- The rear bearing of a piston: it keeps the metal off the cylinder's bore.
- Bore: 31.975 mm, hard anodised, greased.
- Groove in the piston: 29.48 mm across the floor and 2.1 mm wide. The land behind it is 30.6 mm across, and the ring goes on over that land, by hand. In front the groove has no wall: it opens into a deeper one, 2.3 mm wide, where a rubber magnet ring 2.2 mm wide is already in place.
- Play in the bore: at most 0.13 mm on the diameter, or the rod jams in its front guide first.
- Side load: 24 N with the rod out. Speed: up to 500 mm/s.
- It needn't seal, as a separate seal does that.
- 5 to 40 °C, oil mist. 50,000 a year.

A bearing that slides on an anodised bore should be plastic, and one with tight play shouldn't swell. Acetal slides well, takes up little moisture and springs back after fitting. At this number it is injection moulded.

The ring is 31.88 mm outside, which leaves 0.095 mm of play. It is 1.2 mm thick and fills the groove's depth, so the load goes straight to the piston. At 2 mm wide it has 0.1 mm free in the groove, and 0.2 mm when the magnet ring lies fully forward; 1.9 mm of its width then still rests on the floor. The load of 24 N on 2 x 31.9 mm is 0.4 MPa.

To pass the 30.6 mm land, its inside has to grow by 1.1 mm, or 3.5 mm round the circumference. A 1 mm split lets it spring open and close again, and takes up its growth with heat. The gate lies opposite the split, so both arms fill alike and no weld line forms.

The part in CadQuery (millimetres):

```python
"""Wear ring."""

import cadquery as cq

BORE = 32
WEAR_RING_W, WEAR_RING_T, WEAR_RING_PLAY, RING_GAP = 2, 1.2, 0.12, 1
WEAR_GROOVE_D = BORE - WEAR_RING_PLAY - 2 * WEAR_RING_T
outer = BORE - WEAR_RING_PLAY
inner = WEAR_GROOVE_D
width = WEAR_RING_W

result = (
    cq.Workplane("YZ")
    .circle(outer / 2)
    .circle(inner / 2)
    .extrude(width)
    .moveTo(outer / 2, 0)
    .rect(outer, RING_GAP)
    .cutBlind(width)
)
```
